Thrust from a slide's push rod has to reach the table above it, and this plate makes that link. The datum is the rod's axis in the plane of the table's front end. The rod is 14.92 mm across, hollow, and ends 6.5 mm ahead of the plane, with three M2 threads on an 11 mm circle, one at the top. The table's end is solid from 20.5 to 28.5 mm above the axis and has M3 threads 24 mm up, 5 mm to each side. Tools overhang the table's face, 28.5 mm up. A fixed cover reaches 1 mm ahead of the plane and 15.5 mm up. Working thrust is 10 N, and a stopped fall can bring 500 N. The rod's position must be adjustable in assembly; 500 a year.

The plate is a short cantilever from the table down to the rod. It is milled from 6061-T6, 27 mm wide and 9 mm thick, tapering to a 10 mm radius round the rod. Below 16 mm its back is cut away by 2 mm, which clears the cover by 1 mm.

At that step, 500 N gives 500 × 16 / (27 × 7² / 6) = 36 MPa. The table screws feel the lever more: about 500 × 20.5 / 3.5 = 2.9 kN across two M3, or 290 MPa each.

The rod enters a 15 mm pocket with a 2.5 mm floor, held by countersunk M2 screws. A 2.4 mm hole lets the rod's bore breathe. The table screws pass 3.4 mm holes, so the plate can shift 0.2 mm any way before tightening and the rod finds its own line. The top stops 0.5 mm below the table's face, so a tool sits on the table alone.

CAD program (build123d, mm):

```python
"""Front plate. Ties the push rod to the table. Origin: on the rod's axis, in the face that meets the table; y up, z ahead, away from the table."""

import math
from build123d import *

AXIS_Z = 14.5  # height of the rod's axis above the slide's underside
WIDTH = 30
LEAD_IN = 0.3  # chamfer on bores and spigots
CLEAR = {2: 2.4, 2.5: 2.9, 3: 3.4}
SINK = {2.5: 5, 3: 6}  # counterbores
CSK_D = {2: 4.5, 3: 6.72}
TABLE_Z = 43
TABLE_EDGE = 1.3
TABLE_H = 12.5
YOKE_SCREW_Y = 5
YOKE_SCREW_DOWN = 4.5
YOKE_W, YOKE_T, YOKE_R, YOKE_POCKET, YOKE_SINK = 27, 9, 10, 6.5, 4.2
YOKE_STEP = 2  # below YOKE_KNEE the plate's back is cut away, clear of the fixed cover
YOKE_DROP = 0.5  # its top lies under the table's face, so that a tool rests on the table alone
VENT_D = 2.4  # lets the push rod's bore breathe
PUSH_D = 15
PUSH_SCREW_CIRCLE = 11
YOKE_KNEE = TABLE_Z - TABLE_H - AXIS_Z  # where the step and the taper begin, above the axis
UP = (Align.CENTER, Align.CENTER, Align.MIN)


def ring(diameter, count, start=90):
    """Holes on a bolt circle."""
    turns = [math.radians(start + k * 360 / count) for k in range(count)]
    return [(diameter / 2 * math.cos(a), diameter / 2 * math.sin(a)) for a in turns]


YOKE_HOLES = [(s * YOKE_SCREW_Y, TABLE_Z - YOKE_SCREW_DOWN - AXIS_Z) for s in (-1, 1)]
PUSH_HOLES = ring(PUSH_SCREW_CIRCLE, 3)


def rims(part, diameter, z):
    """The circular edges of that diameter at that height."""
    circles = part.edges().filter_by(GeomType.CIRCLE)
    return [e for e in circles if abs(2 * e.radius - diameter) < 1e-4 and abs(e.arc_center.Z - z) < 1e-4]


def yoke_outline():
    """The front plate's corners on one side, from the top down to where it runs into the round end."""
    half, top = YOKE_W / 2, TABLE_Z - YOKE_DROP - AXIS_Z
    turn = math.atan2(YOKE_KNEE, half) - math.acos(YOKE_R / math.hypot(half, YOKE_KNEE))
    return [(half - TABLE_EDGE, top), (half, top - TABLE_EDGE), (half, YOKE_KNEE), (YOKE_R * math.cos(turn), YOKE_R * math.sin(turn))]


side = yoke_outline()
with BuildPart() as plate:
    with BuildSketch():
        Polygon(*side[::-1], *[(-x, y) for x, y in side], align=None)
        Circle(YOKE_R)
    extrude(amount=YOKE_T)
    with Locations((0, YOKE_KNEE)):
        Box(WIDTH, YOKE_KNEE + YOKE_R + 1, YOKE_STEP, align=(Align.CENTER, Align.MAX, Align.MIN), mode=Mode.SUBTRACT)
    Cylinder(PUSH_D / 2, YOKE_POCKET, align=UP, mode=Mode.SUBTRACT)
    chamfer(rims(plate, PUSH_D, YOKE_STEP), LEAD_IN)
    Hole(VENT_D / 2)
    with Locations(*[(x, y, YOKE_T) for x, y in YOKE_HOLES]):
        CounterBoreHole(CLEAR[3] / 2, SINK[3] / 2, YOKE_SINK)
    with Locations(*[(x, y, YOKE_T) for x, y in PUSH_HOLES]):
        CounterSinkHole(CLEAR[2] / 2, CSK_D[2] / 2, counter_sink_angle=90)

result = plate.part
```
